A servo's third compound gear needs its large wheel, which is driven by a steel pinion of 10 teeth, module 0.3, 20 degrees, shift +0.45, at 6.3 mm centres, at a ratio of 3.2 to 1. It passes about 106 mN m at stall to a steel pinion on its own axis, which offers a knurled 4.02 mm seat, 1.8 mm long, above a shoulder. From that shoulder, the driving teeth reach from -0.35 to 1.8 mm, other gears turn 0.35 mm below, and a fixed boss lies 2.1 mm above. The output's hub, 6.5 mm in diameter, stands 8.4 mm from the axis. Everything runs in grease, and 30,000 sets are built a year.

The ratio calls for 32 teeth. With a shift of -0.45 to match the pinion, the wheel is 9.93 mm across, which leaves 0.18 mm to the output's hub.

The driving teeth push with about 22 N at the pitch radius of 4.8 mm. Over a 1.8 mm face and module 0.3 that is 41 MPa before the tooth form factor, so I use tempered 42CrMo4 against the steel pinion. A phosphate coat holds the grease.

The wheel is a plain ring, 1.8 mm thick, as long as its seat. It needs no hub of its own, because the knurl bites into the 4 mm bore and carries the torque, about 53 N at that radius. More than 2 mm of steel between bore and tooth roots takes the press fit. Both ends of the bore are chamfered, so it can go on either way up.

It is turned and reamed from bar, then hobbed with 0.04 mm of backlash.

The model, in build123d:

```python
"""Third wheel."""

from math import acos, cos, pi, radians, sin, tan
from typing import NamedTuple
from build123d import *

PRESSURE_ANGLE = 20


class Gear(NamedTuple):
    module: float
    teeth: int
    shift: float
    backlash: float

    @property
    def tip_r(self):
        return self.module * (self.teeth / 2 + 1 + self.shift)

    @property
    def root_r(self):
        return self.module * (self.teeth / 2 - 1.25 + self.shift)


def stage(module, pinion, wheel, shift, backlash):
    """A pinion, its wheel and their centre distance; the wheel's teeth give the backlash."""
    return Gear(module, pinion, shift, 0), Gear(module, wheel, -shift, backlash), module * (pinion + wheel) / 2


PINION_2, WHEEL_3, _ = stage(0.3, 10, 32, 0.45, 0.04)
BREAK = 0.1
WHEEL_3_T = 1.8
SPIGOT_3 = 4


def turned(profile):
    """The half section of a round piece, from (radius, z) points."""
    with BuildSketch(Plane.XZ) as half:
        Polygon(*profile, align=None)
    return half.sketch


def tooth_gaps(gear):
    """The involute gaps of a spur gear with a tooth on +X."""
    angle = radians(PRESSURE_ANGLE)
    base_r = gear.module * gear.teeth / 2 * cos(angle)
    half_tooth = (pi / 2 + 2 * gear.shift * tan(angle) - gear.backlash / gear.module) / gear.teeth + tan(angle) - angle

    def flank(r, side, out=1):
        roll = acos(min(base_r / r, 1))
        turn = side * (pi / gear.teeth - half_tooth + tan(roll) - roll)
        return out * r * cos(turn), out * r * sin(turn)

    start_r, end_r = max(base_r, gear.root_r), gear.tip_r + 0.02 * gear.module
    with BuildSketch() as gap:
        with BuildLine():
            for side in (1, -1):
                if start_r > gear.root_r:
                    Line(flank(gear.root_r, side), flank(start_r, side))
                ThreePointArc(*(flank(r, side) for r in (start_r, (start_r + end_r) / 2, end_r)))
            ThreePointArc(flank(gear.root_r, 1), (gear.root_r, 0), flank(gear.root_r, -1))
            Polyline(flank(end_r, 1), flank(end_r, 1, 1.15), flank(end_r, -1, 1.15), flank(end_r, -1))
        make_face()
    with BuildSketch() as gaps:
        with PolarLocations(0, gear.teeth, start_angle=180 / gear.teeth):
            add(gap.sketch)
    return gaps.sketch


def ring_profile(bore_r, outer_r, height, outer_break=BREAK):
    """Half section of a plain blank with a chamfered bore and broken rim."""
    return [(bore_r + BREAK, 0), (outer_r - outer_break, 0), (outer_r, outer_break), (outer_r, height - outer_break), (outer_r - outer_break, height), (bore_r + BREAK, height), (bore_r, height - BREAK), (bore_r, BREAK)]


with BuildPart() as wheel:
    revolve(turned(ring_profile(SPIGOT_3 / 2, WHEEL_3.tip_r, WHEEL_3_T)))
    extrude(tooth_gaps(WHEEL_3), WHEEL_3_T, mode=Mode.SUBTRACT)

result = wheel.part
```
